A leg-exercise machine moves its carriage with a lead screw inside an extruded beam. This part holds the screw's far end. The other end takes all thrust. Datum: the screw's axis, and the part's face toward the carriage.

- Bearing 608 (8 × 22 × 7) on the screw, starting 0.5 behind the face and free to shift 0.4 mm either way as the machine warms.
- Beam inside: 43 wide, its floor 21.5 below the axis, its roof 29 above, with 11.5 radii in the top corners.
- Two M5 screws come up through the floor, 15 either side of the axis and 8 behind the face. They reach 7.5 above the floor.
- A microswitch lies above the bearing, with two M2 screws 9.5 apart, 7.2 behind the face. Its underside is 18.5 above the axis.
- Two Ø8 rubber buffers sit on the face, 15 to each side and 16.5 below the axis. The carriage may land on them with 770 N.
- Length available: 16.5 back from the face, where a sheet-metal wall stands behind the beam.
- 400 a year.

The bearing must be held radially but left free along the screw. I bore its seat to Ø22.01, a sliding fit, and 9 deep for a 7 mm bearing. That leaves 2 mm of float in all. Behind the seat an Ø17 bore runs through, and the step between them stops the bearing from leaving at the back.

The block is 40 × 40 × 16, milled from square aluminium bar. The 40 mm width clears the beam by 1.5 a side, and the 40 mm height brings the top to the switch's level, 18.5 above the axis. The face is wide enough to back both buffers fully.

The M5 threads enter from below, 9 deep, and end with about 5 mm of metal between them and the bearing seat. The M2 holes lie right over the seat, so I stop their drills at 5 mm, which leaves about 3 mm above the bearing. All screw holes are drilled in a jig.

The part in build123d (millimetres):

```python
"""Tail block. y points up; z runs along the screw's axis, and the face toward the carriage lies on z = 0."""

from build123d import *

FOOT_H, PAN_T = 3, 1.5
FLOOR = FOOT_H + PAN_T
BEAM_FLOOR = 3
SCREW_Z = 29
BLOCK_W, BLOCK_Z, BLOCK_BOLT_X = 40, FLOOR + BEAM_FLOOR, 15
TAIL_L = 16
TAIL_SEAT = (22.01, 9)
TAIL_BORE = 17
SWITCH_PITCH = 9.5
BUFFER_H = 1.5
SWITCH_TAP, SWITCH_DRILL = (2, 4.3), (1.6, 5)  # the switch's screw holes, drilled short since they lie over the bearing's seat
SWITCH_TRIP, SWITCH_FULL = 9.1, 8.3  # 20 x 10 microswitch: its lever's tip above its holes, as it trips and when fully pressed
SWITCH_BACK = (SWITCH_TRIP + SWITCH_FULL) / 2 - BUFFER_H  # the carriage trips the switch first, and then lands on the buffers
PITCH = {2: 0.4, 3: 0.5, 4: 0.7, 5: 0.8, 6: 1, 8: 1.25, 10: 1.5}


def tapped(size, depth):
    """A blind tapped hole at each location, drilled three pitches deeper."""
    Hole(size / 2, depth)
    Hole((size - PITCH[size]) / 2, depth + 3 * PITCH[size])


BLOCK_LOW, BLOCK_TOP = BLOCK_Z - SCREW_Z, BLOCK_Z + BLOCK_W - SCREW_Z
length = TAIL_L
seats = [(0, *TAIL_SEAT)]
bore = TAIL_BORE

with BuildPart() as block:
    with Locations((0, BLOCK_LOW, 0)):
        Box(BLOCK_W, BLOCK_W, length, align=(Align.CENTER, Align.MIN, Align.MAX))
    Hole(bore / 2, length)
    for z, diameter, depth in seats:
        with Locations((0, 0, z)):
            Hole(diameter / 2, depth)
    with Locations([Plane((s * BLOCK_BOLT_X, BLOCK_LOW, -length / 2), z_dir=(0, -1, 0)) for s in (1, -1)]):
        tapped(5, 9)
    with Locations([Plane((s * SWITCH_PITCH / 2, BLOCK_TOP, -SWITCH_BACK), z_dir=(0, 1, 0)) for s in (1, -1)]):
        for diameter, depth in (SWITCH_TAP, SWITCH_DRILL):
            Hole(diameter / 2, depth)

result = block.part
```
